A powered table with 60 kg on it slides on four miniature guide blocks, and this piece joins table and blocks around a fixed cover that lies between them. Heights count from the block tops: the cover is 104 mm wide, its lips hang down to 14 mm and its crown lies at 25 mm, and the table's underside must be at 28 mm, with eight M6 holes at ±61 mm from the centreline, 36 and 62 mm either side of mid-length. The blocks stand at ±39 mm and 90 mm apart, each with M3 threads on 25 x 20 mm; a nut bracket below brings up to 550 N of thrust from 23 mm under the block tops, through two M4 threads at ±15 mm and two 4 mm dowels at ±6 mm; a sensor target needs two M3 threads 50 mm apart on one side, 12 mm above the block tops. The yearly need is 100, and the slide's body is 135 mm wide.

The cover leaves 14 mm under its lips, so the deck is 12 mm thick and passes with 2 mm to spare. From its edges two wings rise to 28 mm and carry the table. They start at ±55 mm, 3 mm outside the cover, and the table then clears the crown by 3 mm.

The wings are 12.5 mm wide, which makes the piece 135 mm wide like the slide's body and leaves at least 3 mm beside the table's M6 threads. Two 4 mm dowels locate the table.

It is 140 mm long, enough to cover the blocks' screws. Their sixteen M3 heads are sunk 5.2 mm, clear of the cover. The nut bracket is screwed and dowelled near one end, so the dowels take the thrust.

I mill it from 6061-T6 plate. The channel between the wings is the main cut, and 100 pieces of 140 mm are too little metal for a die of its own.

The model, in CadQuery:

```python
"""Cross carriage. Y points up from the underside of the slide's body, so the block tops lie at y = 52; Z runs along the travel, from the nut bracket's end."""

import math
import cadquery as cq

SIDES = (-1, 1)
PITCH = {3: 0.5, 6: 1}
CLEARANCE = {3: 3.4, 4: 4.5}
COUNTERBORE = {3: 6, 4: 8}
DOWEL_FIT = 0.02  # reamed this much under to hold a dowel, and over to slip onto it
FLAG_PITCH = 50
FLAG_T = 2
CROSS_W = 135
CROSS_SEAT_Y = 36
CROSS_RAIL_X = 39
BRACKET_SCREW_X = 15
BRACKET_DOWEL_X = 6
SLIDE_L, SLIDE_Y, SLIDE_DECK_T, SLIDE_WING_X, SLIDE_FLAG_Y = 140, 80, 12, 55, 64
SLIDE_BLOCK_PITCH = 90
BRACKET_T = 20
TABLE_T = 15
TABLE_HOLE_X = 61
TABLE_SCREW_ZS = (36, 62)
GUIDE_TOP, GUIDE_ACROSS, GUIDE_ALONG = 16, 25, 20  # miniature 15
SLIDE_DECK_Y = CROSS_SEAT_Y + GUIDE_TOP
DECK_TOP_Y = SLIDE_DECK_Y + SLIDE_DECK_T


def tap_depth(m, length, grip, sink=0):
    return math.ceil(length - grip + sink + 1.5 * PITCH[m])


# Seen from above, local x runs along Z and local y along X
deck = cq.Workplane("ZX", origin=(0, DECK_TOP_Y, SLIDE_L / 2))
bracket = cq.Workplane("ZX", origin=(0, DECK_TOP_Y, BRACKET_T / 2))
wings = cq.Workplane("ZX", origin=(0, SLIDE_Y, SLIDE_L / 2))
flag_side = cq.Workplane("YZ", origin=(CROSS_W / 2, SLIDE_FLAG_Y, SLIDE_L / 2))

block_screws = [
    (b * SLIDE_BLOCK_PITCH / 2 + d * GUIDE_ALONG / 2, a * CROSS_RAIL_X + c * GUIDE_ACROSS / 2)
    for b in SIDES for a in SIDES for c in SIDES for d in SIDES
]
table_screws = [(s * z, side * TABLE_HOLE_X) for s in SIDES for z in TABLE_SCREW_ZS for side in SIDES]

piece = (
    cq.Workplane("XY")
    .polyline([
        (CROSS_W / 2, SLIDE_DECK_Y),
        (CROSS_W / 2, SLIDE_Y),
        (SLIDE_WING_X, SLIDE_Y),
        (SLIDE_WING_X, DECK_TOP_Y),
        (-SLIDE_WING_X, DECK_TOP_Y),
        (-SLIDE_WING_X, SLIDE_Y),
        (-CROSS_W / 2, SLIDE_Y),
        (-CROSS_W / 2, SLIDE_DECK_Y),
    ])
    .close()
    .extrude(SLIDE_L)
)

# Cross guide block screws
piece = piece.copyWorkplane(deck).pushPoints(block_screws).cboreHole(CLEARANCE[3], COUNTERBORE[3], 5.2)

# Nut bracket screws and dowels
piece = piece.copyWorkplane(bracket).rarray(1, 2 * BRACKET_SCREW_X, 1, 2).cboreHole(CLEARANCE[4], COUNTERBORE[4], 4.5)
piece = piece.copyWorkplane(bracket).rarray(1, 2 * BRACKET_DOWEL_X, 1, 2).hole(4 + DOWEL_FIT)

# Table screws and dowels
piece = piece.copyWorkplane(wings).pushPoints(table_screws).hole(6, tap_depth(6, 16, TABLE_T, 11))
piece = piece.copyWorkplane(wings).rarray(1, 2 * TABLE_HOLE_X, 1, 2).hole(4 - DOWEL_FIT, 7 + 0.5)

# Cross flag screws
piece = piece.copyWorkplane(flag_side).rarray(1, FLAG_PITCH, 1, 2).hole(3, tap_depth(3, 8, FLAG_T))

result = piece
```
